A lift-off cover closes a service opening in a robot's curved tail. It needs stiffening along both sides, and something that guides it into the opening. Depths are below the cover's underside, lengths from the middle of its flat part, positive down the slope.

- The ABS underside is flat for 28 either way, then curves down at 168.5 radius up the slope and at 153.5 down it.
- The shell round the opening lies 2 to 5 deep. The opening is 200 wide, runs from −90 to 83, and has 5 mm corners.
- On each side a lock, 76 from the middle line and at length 0, swings a cam 14 wide outward under the shell, at 5 to 7.5 deep. The cam reaches 34 from the lock's axis, and turns from pointing down the slope.
- On one side the end of the main switch's knob, up to 99 from the middle line, rises to 18.1 deep at 58.5 down the slope.
- The cover is lifted by hand and painted outside only.
- 300 a year.

Cut flat from 6 mm ABS plate, the rib takes the cover's curve on its upper edge and needs no forming. ABS also lets it be cemented to the cover. The lower edge is straight, so the rib is 17.5 deep in the middle, where the cover is flat and weakest, and thins toward the ends. Straight all along, this edge would pass only 0.6 mm over the main switch's knob, and a hand that presses the cover onto its foam seal to turn the locks could take that up. A notch 3 deep, from 50 to 67 down the slope, leaves 3.6 mm, and the cover can sink 2 at most before it meets the shell.

It stands 1 mm inside the opening's side. The pair then centres the cover before the locks turn. Its ends stop over 3 mm short of the opening's, which clears the rounded corners.

The cam has to swing through the rib. A slot from 14 above the lock's axis to 34 below it, and 4.5 high, leaves 1 mm over and under the cam. 4 mm of rib stay above the slot and 9 below. The shape has no hand, so one drawing serves both sides.

CAD program (CadQuery, mm):

```python
"""Hatch rib."""

import math
from itertools import accumulate
import cadquery as cq

WALL = 3  # of the formed and rolled shells
FOAM_GAP = 2
SKIRT_Z = 120
BONNET_Y, BONNET_RISE = -481, 102  # the middle of the sheet at the front skirt, and its heading there
BONNET_BENDS = [(28, 153, 69), (4, 265, 13), (4, 1060, 33), (4, 165, 27), (56, 150, 41)]  # a flat, then a radius and its angle
BONNET_END = 94  # the last flat, down to the rear skirt
HATCH = (200, 176)
HATCH_R = 5
HATCH_RIB = 14
HATCH_PLAY = 1
HATCH_DROP = 14
HATCH_CAM = (34, 14, 2.5)
HATCH_NOTCH = (50, 67, 3)  # over the main switch's knob: its start and end down the slope, and its depth
RIB_T = 6


def sin(degrees):
    return math.sin(math.radians(degrees))


def cos(degrees):
    return math.cos(math.radians(degrees))


BONNET_RUNS = [run for flat, r, angle in BONNET_BENDS for run in ((flat, 0), (r * math.radians(angle), angle))] + [(BONNET_END, 0)]
BONNET_KNOTS = [0, *accumulate(length for length, _ in BONNET_RUNS)]


def bonnet_at(s):
    """y, z and heading at the distance s along the middle of the bonnet's sheet."""
    y, z, heading = BONNET_Y, SKIRT_Z, BONNET_RISE
    for k, (length, angle) in enumerate(BONNET_RUNS):
        step = s if k == len(BONNET_RUNS) - 1 else min(s, length)
        turn = angle * step / length
        chord = 2 * length / math.radians(angle) * sin(turn / 2) if angle else step
        y, z, heading, s = y + chord * cos(heading - turn / 2), z + chord * sin(heading - turn / 2), heading - turn, s - step
    return y, z, heading


SWITCH_S = (BONNET_KNOTS[8] + BONNET_KNOTS[9]) / 2
HATCH_S = BONNET_KNOTS[7] + HATCH_DROP + HATCH[1] / 2  # the middle of the opening
HATCH_IN = WALL / 2 + FOAM_GAP


def make_hatch_rib():
    """Stiffens the hatch and finds the opening. A lock's cam turns out through its slot.

    Drawn as it lies on the robot, whose bonnet is the shell round the opening: the middle of the upper edge's flat part
    is at y 337.8, z 324, the flat falls 40 degrees toward +y, and x runs through the thickness."""
    reach, w, t = HATCH_CAM
    start, end, deep = HATCH_NOTCH
    half = HATCH[1] / 2 - HATCH_R + HATCH_PLAY
    flat = BONNET_BENDS[4][0] / 2
    upper_r, lower_r = BONNET_BENDS[3][1], BONNET_BENDS[4][1]
    upper_angle = math.degrees((BONNET_KNOTS[8] - (HATCH_S - half)) / upper_r)
    lower_angle = math.degrees((HATCH_S + half - BONNET_KNOTS[9]) / lower_r)

    def edge(side, r, angle):
        """A point of the rib's curved edge, at an angle past the flat."""
        return side * (flat + (r + HATCH_IN) * sin(angle)), (r + HATCH_IN) * cos(angle) - r

    def foot(side, r, angle):
        """The straight edge's corner, square to the bonnet from the curve's end."""
        return side * (flat + (r - HATCH_RIB) * sin(angle) / cos(angle)), -HATCH_RIB

    # x down the slope, y out of the bonnet
    y, z, heading = bonnet_at(SWITCH_S)
    middle = cq.Plane(origin=(0, y, z), xDir=(0, cos(heading), sin(heading)), normal=(1, 0, 0))
    return (
        cq.Workplane(middle)
        .moveTo(*foot(-1, upper_r, upper_angle))
        .lineTo(*edge(-1, upper_r, upper_angle))
        .threePointArc(edge(-1, upper_r, upper_angle / 2), (-flat, HATCH_IN))
        .lineTo(flat, HATCH_IN)
        .threePointArc(edge(1, lower_r, lower_angle / 2), edge(1, lower_r, lower_angle))
        .lineTo(*foot(1, lower_r, lower_angle))
        .lineTo(end, -HATCH_RIB)  # clears the knob
        .lineTo(end, deep - HATCH_RIB)
        .lineTo(start, deep - HATCH_RIB)
        .lineTo(start, -HATCH_RIB)
        .close()
        .moveTo((reach - w) / 2, -(WALL + t) / 2)
        .rect(reach + w, t + 2 * HATCH_PLAY)
        .extrude(RIB_T)
    )


result = make_hatch_rib()
```
